A tray is needed to close the electronics box under a robot mower's floating control panel. Its datum is the middle of the box, at the level of the six screw bosses that it is pulled against; these take 3.5 mm screws at x = -82, -2 and 82, y = ±55. The box's edge, 198 x 94 mm with 8 mm corners, lies 1 mm above that level, with a foam seal between.

Two magnets, 10 mm across and 3 thick, belong at x = 68, y = ±36, with their lower faces 39.5 mm down, where sensors in the chassis read them. The chassis cover lies 44 mm down, and the tray shifts over it by up to 10 mm. A 4 mm lead leaves at x = -68, y = 0, through a grommet for a 20 mm hole in a 2 mm panel, and needs room below to loop sideways. Splashed water must stay out.

The tray's depth is a compromise between parts inside and the lead's loop outside. I put its underside 20 mm down, which leaves 24 mm above the chassis for the 4 mm lead to bend.

The magnets must lie much lower, so two round wells reach down from the floor. Each has a 1.5 mm bottom that keeps the magnet dry, and ends 3 mm above the chassis cover, free to shift with the panel.

A flange 2.5 mm thick runs 3 mm outside the box's line and backs the foam seal. Six ears carry the screws outside the seal, so their 3.9 mm holes cannot leak into the box.

Walls and floor are 2 mm, which also suits the grommet. The part is moulded in ASA and parted at its flange; tray and wells taper downward, so it needs no slides.

CAD program (FreeCAD, mm):

```python
"""Display cover. The brief's datum lies at x = 2, y = 0, z = 212 here, and z runs upward."""

import math
import FreeCAD as App
import Part
from FreeCAD import Vector

THIN = 2.5
DRAFT, FINE_DRAFT = 1, 0.5
CLEAR = {2.9: 3.2, 3: 3.4, 3.5: 3.9, 4: 4.5, 4.2: 4.6}
DISPLAY_BOX_X, DISPLAY_BOX_HALF, DISPLAY_BOX_R, DISPLAY_BOX_Z, DISPLAY_FLOOR_Z = (-97, 101), 47, 8, 213, 192
DISPLAY_COVER_SCREWS = [(-80, 55), (0, 55), (84, 55)]
COVER_SIDE = [(-345, 148), (-262, 181), (-112, 181), (-95, 168), (145, 168)]
COVER_REAR = COVER_SIDE[3][1]
HALL_X = (-190, 70)
HALL_Y = 36
LOOM_X = -66
LOOM_HOLE = 20


def both(points):
    """The points and their twins across the centre line."""
    return [(p[0], side * p[1], *p[2:]) for p in points for side in (1, -1)]


def slope(degrees):
    return math.tan(math.radians(degrees))


def oblong(length, width, radius, at, z):
    """A wire round a rectangle with rounded corners, centred on at, at height z."""
    arcs = []
    for i, (a, b) in enumerate(((1, 1), (-1, 1), (-1, -1), (1, -1))):
        centre = Vector(at[0] + a * (length / 2 - radius), at[1] + b * (width / 2 - radius), z)
        arcs.append(Part.makeCircle(radius, centre, Vector(0, 0, 1), 90 * i, 90 * (i + 1)))
    edges = []
    for arc, following in zip(arcs, arcs[1:] + arcs[:1]):
        edges += [arc, Part.makeLine(arc.Vertexes[-1].Point, following.Vertexes[0].Point)]
    return Part.Wire(edges)


def span(xs, half, radius, grow, z):
    return oblong(xs[1] - xs[0] + 2 * grow, 2 * (half + grow), radius + grow, (sum(xs) / 2, 0), z)


def drawn(grow, z0, z1, draft=DRAFT):
    """The display box's outline, offset by grow, from z0 to z1, narrowing toward z1 by the draft."""
    inset = abs(z1 - z0) * slope(draft)
    sections = [span(DISPLAY_BOX_X, DISPLAY_BOX_HALF, DISPLAY_BOX_R, g, z) for g, z in ((grow, z0), (grow - inset, z1))]
    return Part.makeLoft(sections, True, True)


def plate(wire, thickness):
    return Part.Face(wire).extrude(Vector(0, 0, thickness))


def cone(at, d, z0, z1, draft=FINE_DRAFT):
    """A round boss or core pin of diameter d at z0, narrowing toward z1."""
    base, way, length = Vector(at[0], at[1], z0), Vector(0, 0, z1 - z0), abs(z1 - z0)
    if draft:
        return Part.makeCone(d / 2, d / 2 - length * slope(draft), length, base, way)
    return Part.makeCylinder(d / 2, length, base, way)


DISPLAY_COVER_Z = DISPLAY_BOX_Z - 1  # the top of its flange; the gasket lies between

wells = both([(HALL_X[1], HALL_Y)])
flange_z = DISPLAY_COVER_Z - THIN

cover = drawn(-1, DISPLAY_COVER_Z, DISPLAY_FLOOR_Z)
flange = plate(span(DISPLAY_BOX_X, DISPLAY_BOX_HALF, DISPLAY_BOX_R, 3, flange_z), THIN)
ears = [plate(oblong(11, 16, 5, (x, y - math.copysign(3, y)), flange_z), THIN) for x, y in both(DISPLAY_COVER_SCREWS)]
bosses = [cone(p, 15, DISPLAY_FLOOR_Z + 1, COVER_REAR + 3) for p in wells]
cover = cover.multiFuse([flange] + ears + bosses).removeSplitter()

cover = cover.cut(drawn(-3, DISPLAY_COVER_Z, DISPLAY_FLOOR_Z + 2))
holes = [cone(p, 10.7, DISPLAY_FLOOR_Z + 3, COVER_REAR + 4.5) for p in wells]
holes.append(cone((LOOM_X, 0), LOOM_HOLE, DISPLAY_FLOOR_Z + 3, DISPLAY_FLOOR_Z - 1, 0))  # passes the lead's plug
holes += [cone(p, CLEAR[3.5], DISPLAY_COVER_Z, flange_z, 0) for p in both(DISPLAY_COVER_SCREWS)]
for hole in holes:
    cover = cover.cut(hole)

result = cover.removeSplitter()
Part.show(result)
```
